Welding wire leaves its spool on a robot through an insulating guide, and something has to hold that guide beside the spool. Take the spool's axis and the machined face under its post as origin. The post's flange, 108 mm across, clamps the part to that face with four M6 screws on a 92 mm circle, the first 10 degrees from the x axis. The guide has a 16 mm thread and a nut; its axis runs along y, 158 mm back (x = -158) and 125 mm up, and its head seats at y = 69. The spool is 270 mm across, from 49 to 149 mm up, with a 280 mm guard below it. Allow for a 100 N tug on the conduit, and for spatter. We need 1,000 a year.

The guide stands beside the spool while the screws are under it, so the part must run out flat below the guard and then turn up. One piece of 6 mm mild steel does that with a single bend; a separate bracket would add a joint for the tug to work loose.

The foot is a 108 mm disc, the same as the post's flange, so the clamping force is spread evenly. A 30 mm strip runs out to x = -173, turns sideways and rises to 140 mm, with a 16.5 mm eye at 125. At its nearest the upright is 159 mm from the spool's axis, 19 mm clear of the guard.

A 100 N pull on the eye bends the upright's foot with 12.2 Nm. Over 30 x 6 mm that is 68 MPa, far below yield. The blank is laser cut, bent and powder coated.

The model, in CadQuery:

```python
"""Conduit holder."""

import cadquery as cq

CLEARANCE = {3: 3.4, 4: 4.5, 5: 5.5, 6: 6.6, 8: 9, 10: 11, 16: 18.5}
MOTOR_DIP = 55
POST_D = 108
POST_CIRCLE = 92
HOLDER, HOLDER_T, HOLDER_TURN, HOLDER_EYE = (-173, -143, -15, 72), 6, 180 - MOTOR_DIP, 125  # the conduit's holder behind the spool
GUIDE_D = 16

BEND = 2 * HOLDER_T  # bend radius at the middle of the sheet
INNER, OUTER = HOLDER[3] - HOLDER_T / 2, HOLDER[3] + HOLDER_T / 2
BEND_Y, BEND_Z = HOLDER[3] - BEND, HOLDER_T / 2 + BEND
TOP = HOLDER_EYE + 15

# bent sheet, drawn in Y and Z
bracket = (
    cq.Workplane("YZ")
    .workplane(offset=HOLDER[0])
    .moveTo(HOLDER[2], 0)
    .lineTo(BEND_Y, 0)
    .tangentArcPoint((OUTER, BEND_Z), relative=False)
    .lineTo(OUTER, TOP)
    .lineTo(INNER, TOP)
    .lineTo(INNER, BEND_Z)
    .tangentArcPoint((BEND_Y, HOLDER_T), relative=False)
    .lineTo(HOLDER[2], HOLDER_T)
    .close()
    .extrude(HOLDER[1] - HOLDER[0])
)

# foot on the post, with its arm and bolt holes
arm = cq.Workplane("XY").box(
    -HOLDER[1], -2 * HOLDER[2], HOLDER_T, centered=(False, True, False)
).translate((HOLDER[1], 0, 0))
bolts = (
    cq.Workplane("XY")
    .polarArray(POST_CIRCLE / 2, 45 - HOLDER_TURN, 360, 4)
    .circle(CLEARANCE[6] / 2)
    .extrude(HOLDER_T)
)
foot = cq.Workplane("XY").circle(POST_D / 2).extrude(HOLDER_T).union(arm).cut(bolts)

# eye for the conduit's guide
eye = (
    cq.Workplane("XZ")
    .center(sum(HOLDER[:2]) / 2, HOLDER_EYE)
    .circle((GUIDE_D + 0.5) / 2)
    .extrude(-2 * HOLDER[3])
)

result = bracket.union(foot).cut(eye)
```
